Design the outer track for the roller bearing that carries a motorcycle gearbox's output sleeve. The sleeve is ground to 45.97 mm across and runs on 44 loose rollers of 3.5 x 18 mm. The aluminium case has a 62 mm bore, opening outward into a 72 mm counterbore; from that step as datum, the case's inner wall is 13 mm inward. A thrust washer of 61 mm outside diameter runs at each end of the rollers, the inner one starting 15.2 mm inward of the datum. Chain and gear together press up to about 16 kN sideways for seconds at a time, and the oily case reaches 120 C. We need 400 a year.

The rollers need a hard, round track of 45.97 + 2 x 3.5 = 52.97 mm plus 0.03 mm of running play, so 53 mm, held in aluminium that grows away from steel when hot. Bearing steel 100Cr6, turned, hardened to 61 HRC and ground, suits the rolling contact.

The seat is ground to 62.09, a 0.09 mm squeeze in the 62 bore. At 120 C the case gains about 62 x 100 x 0.000011 = 0.07 mm on the steel, so about 0.02 remains. Pressing also closes the bore, so it is ground to 53.04 to end near 53. The wall is 4.5 mm.

A flange of 71.5 mm, 3 mm thick, drops into the counterbore and stops on its step, which sets the depth when the race is pressed in. No grinding wheel can cut a sharp corner between seat and flange, and the radius left there would hold the flange off the step by up to its own size. So the seat has a relief groove beside the flange, 2 mm wide and 0.3 mm deep, turned before hardening, with corners rounded to 0.2 mm against quench cracks. The wall there is 4.2 mm, and the case still grips the seat over 13 - 2 = 11 mm. The whole race is 18.2 mm long, leaving the 18 mm rollers 0.2 mm of end room between the washers.

The part in CadQuery (millimetres):

```python
"""Roller race. Z runs outward along the sleeve; the case's step, the datum, is at z = 190."""

import cadquery as cq

FACE = 16
DOG = 5
DOG_BODY = 11
PLAY = 0.1
WASHER = 2
LOW_GAP = 2.2
HIGH_GAP = 2.6
FIRST_X = 48
LOW_X = FIRST_X + FACE + LOW_GAP + DOG + DOG_BODY / 2
SECOND_X = LOW_X + DOG_BODY / 2 + 2 * DOG + LOW_GAP
THIRD_X = SECOND_X + FACE + PLAY
HIGH_X = THIRD_X + FACE + HIGH_GAP + DOG + DOG_BODY / 2
DRIVE_X = HIGH_X + DOG_BODY / 2 + DOG + HIGH_GAP
END_X = DRIVE_X + 20
DRIVE_PAD = END_X + WASHER + PLAY
RACE_X = 193

edge = 0.5

RACE_SEAT, RACE_BORE = 62.09, 53.04  # tight in a hot case; the bore closes to 53 when it is pressed in
RELIEF_W, RELIEF_DEPTH, RELIEF_R = 2, 0.3, 0.2  # the grinding wheel runs out here, so the flange meets the step

# flange
race = (
    cq.Workplane("XY", origin=(0, 0, RACE_X - 3))
    .circle(71.5 / 2)
    .extrude(3)
    .edges("%CIRCLE")
    .chamfer(edge)
)

# relief groove beside the flange, turned before hardening
race = (
    race.faces("<Z")
    .workplane()
    .circle(RACE_SEAT / 2 - RELIEF_DEPTH)
    .extrude(RELIEF_W)
)

# seat, and the groove's rounded corners
race = (
    race.faces("<Z")
    .workplane()
    .circle(RACE_SEAT / 2)
    .extrude(RACE_X - 3 - DRIVE_PAD - RELIEF_W)
    .edges(cq.selectors.RadiusNthSelector(0))
    .fillet(RELIEF_R)
    .faces("<Z")
    .edges()
    .chamfer(edge)
)

# bore, chamfered at both ends
result = (
    race.faces("<Z")
    .workplane()
    .hole(RACE_BORE)
    .faces("<Z or >Z")
    .edges(cq.selectors.RadiusNthSelector(0))
    .chamfer(edge)
)
```
